- Outer half of a jack's pump handle, the part that the user grips.
- It pushes onto a spigot 20.4 mm in diameter and 50 mm long, as far as a 25 mm shoulder.
- A 4 mm pin stands 1.9 mm out of one side of the spigot, 10 mm from the shoulder. It should stop the two halves from pulling apart, yet let them part without tools.
- The middle of the hand must be 245 mm from the shoulder. It pushes with up to 450 N.
- For stowing, 350 mm is the longest piece allowed.
- Mud, rain, gloves; 50,000 a year at low cost.

This can be a plain length of stock tube: S355, 25 mm outside with a 2 mm wall. Its 21 mm bore slides easily over the spigot, and its outside is flush with the shoulder. The 1.9 mm of pin stays within the wall, so nothing catches a glove.

The length is 290 mm, which is 245 mm to the middle of the hand and 45 mm for the other half of the grip. At the spigot's end the bending is 450 N x 195 mm = 88 N·m, about 115 MPa, so the thin wall is enough.

An L-shaped slot is milled through one side only, 5 mm wide. It runs 10 mm in from the end and then 6 mm across. Push, twist, and the pin is caught; twist back to part them. Sawing, one milling set-up, deburring and paint finish the piece.

The part in CadQuery (millimetres):

```python
"""Handle extension."""

import cadquery as cq

HANDLE_SLOT = 5
GRIP_D, GRIP_WALL, GRIP_L, BAYONET_Z, BAYONET_TURN = 25, 2, 290, 10, 6


def ring(bore, outside, thickness):
    return cq.Workplane("XY").circle(outside / 2).circle(bore / 2).extrude(thickness)


r = HANDLE_SLOT / 2

# L-shaped bayonet slot, open at the bottom end, through the +X wall only
bayonet = (
    cq.Workplane("YZ")
    .moveTo(-r, -r)
    .lineTo(-r, BAYONET_Z)
    .tangentArcPoint((r, r))
    .lineTo(BAYONET_TURN, BAYONET_Z + r)
    .tangentArcPoint((0, -HANDLE_SLOT))
    .lineTo(r, BAYONET_Z - r)
    .lineTo(r, -r)
    .close()
    .extrude(GRIP_D)
)

extension = ring(GRIP_D - 2 * GRIP_WALL, GRIP_D, GRIP_L).cut(bayonet)

result = extension
```
